Two of these work side by side in a toy arm's forearm, turning a long, weak cylinder stroke into a short, strong one for the claw. Each is fixed on a common 3 mm steel pin; 42.5 mm above the pin a sliding strip drives it through a tab 4 mm long and 3 mm high, which moves in a straight line from 9.2 mm behind the pin to 9.7 mm ahead, and 14 mm above the pin it drives a like tab on a second strip, also in a straight line. In front of one of the two, 24.5 to 27.5 mm above the pin, a rack's edge comes back to 11 mm ahead of the pin. There is 3.4 mm of width between the strips and the forearm's wall, the upper strip pushes the pair with up to 57 N, and 6,000 are needed a year.

With 3.4 mm of width, a single 3 mm MDF plate fits, laser-cut. Its hole is 2.92 mm, so it presses onto the pin and the pair turns as one.

The tabs run straight while the lever swings about 13° each way, so they also shift along it: the upper one between 42.5 and 43.6 mm from the pin. I place the windows near the middle of that shift, at 43.0 and 14.2 mm, and make them 5.2 mm high.

Their sides are waisted, 4.3 mm apart in the middle and 5.5 at the ends. The tab can rock there with only 0.3 mm of lost motion.

The narrowest place is the 8 mm neck, 25 mm above the pin, which keeps the swung lever 0.6 mm clear of the rack. There 28.5 N × 17.5 mm / 32 mm³ = 16 MPa, below the board's 23. Round the lower window the lever widens to nearly 12 mm, to make up for the hole.

CAD program (build123d, mm):

```python
"""Grip lever."""

from math import cos, radians, tan
from build123d import *

T = 3  # MDF; set to each batch's measured board, 2.8 to 3.2, it changes the lever's thickness alone
H = T / 2
FIT = 0.08  # the hole is this much tighter than its pin
FLAT = Plane.XY.offset(-H)
GRIP_Z = 31.5
CLAW_Z = 3
LEVER_PIN = (46.5, -11)
LEVER_TAB_W = 4


def contour(points, r):
    """A face through the points; each corner is rounded by r, or by its own third value."""
    corners = []
    for a, b, c in zip(points[-1:] + points[:-1], points, points[1:] + points[:1]):
        here = Vector(b[:2])
        back, on = Vector(a[:2]) - here, Vector(c[:2]) - here
        half = radians(back.get_angle(on)) / 2
        run = min((b[2] if len(b) > 2 else r) / tan(half), 0.45 * back.length, 0.45 * on.length)
        back, on = back.normalized(), on.normalized()
        if run < 0.15:
            corners.append([here])
        else:
            crown = here + (back + on).normalized() * (run / cos(half) - run * tan(half))
            corners.append([here + back * run, crown, here + on * run])
    edges = []
    for corner, following in zip(corners, corners[1:] + corners[:1]):
        if len(corner) == 3:
            edges.append(Edge.make_three_point_arc(*corner))
        edges.append(Edge.make_line(corner[-1], following[0]))
    face = Face(Wire(edges))
    return face if face.normal_at().Z > 0 else -face


def outline(*points, r=1.5):
    add(contour(list(points), r))


def window(*points, r=1.5):
    add(contour(list(points), r), mode=Mode.SUBTRACT)


def about_y(*half):
    """A whole outline from its half right of the Y axis."""
    return [*half, *[(-p[0], *p[1:]) for p in half[::-1] if p[0]]]


def disc(d, x=0, y=0, mode=Mode.ADD):
    with Locations((x, y)):
        Circle(d / 2, mode=mode)


def hole(d, x=0, y=0):
    disc(d, x, y, Mode.SUBTRACT)


# Brings the upper strip's stroke down to the lower strip with three times the force; each strip's tab rocks in a waisted window
with BuildPart() as piece:
    with BuildSketch(FLAT):
        low, high, waist = CLAW_Z - LEVER_PIN[1] + 0.2, GRIP_Z - LEVER_PIN[1] + 0.5, LEVER_TAB_W / 2 + 0.05
        outline(*about_y((4, -4, 3), (6, low, 10), (4, 25, 10), (4, 30, 10), (5.5, high - 3, 10), (5.5, high + 5)), r=2)
        hole(3 - FIT)
        for z in (low, high):
            window(*about_y((waist + 0.7, z - 2.6, 0), (waist, z, 3), (waist + 0.7, z + 2.6, 0)))
    extrude(amount=T)

result = piece.part
```
